A desk robot styled as a foil shaver needs an off-white cover for its back, 20 a year, that stands a 10 N finger press. Measured from the head seam (y = 0, rear positive), the centre line and mid-height, it rests on a frame 60 x 76 mm with 1.8 mm walls whose top edge is at z = 7.5; four frame ears at x = ±21.3, y = 21 and 66, 1.5 mm thick with tops at z = 5.5, pass 2.2 x 8 mm tapping screws from below. Plugs under it reach z = 12.4 within 9 mm of the centre line, leg clamps up to 14 mm wide sit inside the side walls, on 4 mm wide legs that cross these walls at y = 7, 32 and 57 with their tops at z = 7.1, the front pair splayed 19° toward the head and the rear pair 23° toward the rear, a 13 mm wide toggle body sits inside the rear wall, a 5.1 mm photocell at (-13.6, 66.5) with its top at z = 14.3 must see out, and a 44 x 12.5 x 0.2 mm label lies on top at y = 18.5.

The plugs set the height. With a 1.6 mm wall and the crown at z = 14.5, about 0.5 mm stays free above them; whether a 10 N press closes that gap is to be tested. The back is crowned to a 400 mm radius with 6 mm rounded edges, as on a shaver.

PA12 is printed in nylon powder with the show face down, then painted off-white. The outline lies 0.6 mm inside the frame's, so the printed edges need not match flush, and the wall still bears on 1.2 mm of the frame's edge.

A lip 1 mm thick reaches 1.5 mm into the frame with 0.3 mm play and locates the shell. It is cut away at the leg clamps and the toggle.

Four bosses of 4.6 mm with 1.75 mm pilots take the screws from below, so no screw shows on the back. The photocell gets a 5.7 mm hole with a lead-in, because the shell is lowered over it. The label lies in a pocket 0.2 mm deep, flush with the surface.

The part in CadQuery (millimetres):

```python
"""Upper shell."""

import math
import cadquery as cq

MID = 34.5  # middle plane over the table
CASE_W, CASE_L = 60, 76
CASE_H = 29  # the belly repeats the back
WIDEST_Y, SIDE_R, REAR_R = 12, 850, 8.5
CROWN_R, EDGE_R = 400, 6
BAND_H, LEDGE = 15, 0.6  # the frame stands proud of both shells
WALL = 1.6
FRAME_WALL = 1.8
PLAY = 0.3  # a side, between printed pieces
CLEAR = 0.4  # across, for a cut or bought part in a printed seat
LEAD_IN = 0.4
LIP_T, LIP_H, LIP_ROOT, LIP_FROM = 1, 1.5, 3.8, 12
TOP, SEAM = CASE_H / 2, BAND_H / 2
LABEL_W, LABEL_L, LABEL_T, LABEL_Y = 44, 12.5, 0.2, 18.5
SCREW_L = 8
PILOT_D, CLEAR_D, BOSS_D = 1.75, 2.6, 4.6
CASE_SCREWS = [(side * 21.3, y) for side in (1, -1) for y in (21, 66)]
EAR_Z = (4, 5.5)
SLIT = 0.5
ROOT_Y, ROOT_PITCH, SPLAY = 7, 25, (-19, 0, 23)  # six like legs in three mirrored pairs
SOCKET_L = 11.5
ANCHOR_SCREWS = [(-7.7, side * 4.6) for side in (1, -1)]
NICK_D, NICK_Z = 4.6, 0.9  # the upper shell is nicked over each leg
SHIN_SLOPE = 37
ROD_Z = 4.1
BALL_X, BALL_D = 69, 3.3
CELL_AT = (-13.6, 66.5)
CELL_D = 5.1
CELL_H = 2.1
TOGGLE_BODY = (13, 10, 8)
SIN, COS = math.sin(math.radians(SHIN_SLOPE)), math.cos(math.radians(SHIN_SLOPE))
KNEE_Z = BALL_D / 2 + BALL_X * SIN - ROD_Z * COS - MID  # height of the legs' knee rivets, with their ball feet on the table
ANCHOR_SPAN = 2 * ANCHOR_SCREWS[0][1] + BOSS_D
CELL_Z = TOP - CELL_AT[0] ** 2 / (2 * CROWN_R) - CELL_H


def half_width(y, inset=0):
    """Half the case's width at y."""
    return CASE_W / 2 - SIDE_R + math.sqrt((SIDE_R - inset) ** 2 - (y - WIDEST_Y) ** 2)


ROOTS = [  # right side front to rear, then left
    cq.Location(
        cq.Vector(side * half_width(ROOT_Y + k * ROOT_PITCH), ROOT_Y + k * ROOT_PITCH, KNEE_Z),
        cq.Vector(0, 0, 1),
        splay if side > 0 else 180 - splay,
    )
    for side in (1, -1)
    for k, splay in enumerate(SPLAY)
]


def block(x, y, z):
    """A pad or pocket between two x, two y and two z."""
    return cq.Workplane(origin=(sum(x) / 2, sum(y) / 2, sum(z) / 2)).box(
        abs(x[1] - x[0]), abs(y[1] - y[0]), abs(z[1] - z[0])
    )


def plan(inset):
    """The case's outline from above."""
    rear = CASE_L - inset
    right = [(half_width(y, inset), y) for y in (0, rear / 2, rear)]
    left = [(-x, y) for x, y in reversed(right)]
    return (
        cq.Sketch()
        .arc(*right)
        .segment(right[-1], left[0])
        .arc(*left)
        .segment(left[-1], right[0])
        .assemble()
        .vertices(">Y")
        .fillet(REAR_R - inset)
    )


def prism(inset, z, height):
    """The case's outline, extruded upward from z."""
    return cq.Workplane(origin=(0, 0, z)).placeSketch(plan(inset)).extrude(height)


def crown(depth):
    """The cylinder whose top lies depth under the crown of the back."""
    return (
        cq.Workplane("XZ", origin=(0, -1, 0))
        .center(0, TOP - CROWN_R)
        .circle(CROWN_R - depth)
        .extrude(-CASE_L - 2)
    )


def skin(depth):
    """The upper half of the body that both shells are cut from, or what lies depth under its surface."""
    return (
        prism(LEDGE + depth, 0, CASE_H)
        .intersect(crown(depth))
        .edges()
        .filter(lambda e: e.Center().z > SEAM and e.Center().y > 1)
        .fillet(EDGE_R - depth)
    )


# the lip that locates the shell in the frame
lip = (
    prism(FRAME_WALL + PLAY, SEAM - LIP_H, LIP_H)
    .faces("<Z")
    .edges()
    .chamfer(LEAD_IN)
    .union(prism(FRAME_WALL + PLAY, SEAM, LIP_ROOT))
    .cut(prism(FRAME_WALL + PLAY + LIP_T, 0, TOP))
    .cut(block((-CASE_W, CASE_W), (-1, LIP_FROM), (-TOP, TOP)))
)
# the upper lip stops at the leg anchors
anchor = block((-SOCKET_L, 3), (-ANCHOR_SPAN / 2 - SLIT, ANCHOR_SPAN / 2 + SLIT), (-TOP, TOP)).val()
for root in ROOTS:
    lip = lip.cut(anchor.moved(root))

shell = (
    skin(0)
    .cut(skin(WALL))
    .cut(block((-CASE_W, CASE_W), (-1, CASE_L + 1), (-1, SEAM)))
    .union(lip)
)

# a nick over each leg; the lip stops at the toggle
nick = cq.Workplane("YZ", origin=(-WALL - 3, 0, NICK_Z)).circle(NICK_D / 2).extrude(6).val()
for root in ROOTS:
    shell = shell.cut(nick.moved(root))
shell = shell.cut(block((-TOGGLE_BODY[0] / 2 - 2, TOGGLE_BODY[0] / 2 + 2), (CASE_L - 5, CASE_L), (0, SEAM)))

# screw bosses
screws = cq.Workplane(origin=(0, 0, EAR_Z[1])).pushPoints(CASE_SCREWS)
shell = shell.union(screws.circle(BOSS_D / 2).extrude(TOP - WALL + 0.3 - EAR_Z[1]))
shell = shell.cut(screws.circle(PILOT_D / 2).extrude(EAR_Z[0] + SCREW_L + 0.6 - EAR_Z[1]))
for x, y in CASE_SCREWS:
    shell = shell.cut(cq.Solid.makeCone(CLEAR_D / 2, PILOT_D / 2, LEAD_IN, cq.Vector(x, y, EAR_Z[1])))

# hole for the cell
cell = cq.Vector(*CELL_AT, CELL_Z)
shell = shell.cut(cq.Workplane(origin=cell).circle(CELL_D / 2 + PLAY).extrude(2 * CELL_H))
shell = shell.cut(cq.Solid.makeCone(CELL_D / 2 + PLAY + 1, CELL_D / 2 + PLAY, 1, cell))

# seat of the label
seat_w, seat_l = LABEL_W + CLEAR, LABEL_L + CLEAR
shell = shell.cut(
    block(
        (-seat_w / 2, seat_w / 2),
        (LABEL_Y - seat_l / 2, LABEL_Y + seat_l / 2),
        (TOP - 3, TOP + 3),
    ).cut(crown(LABEL_T))
)

result = shell
```
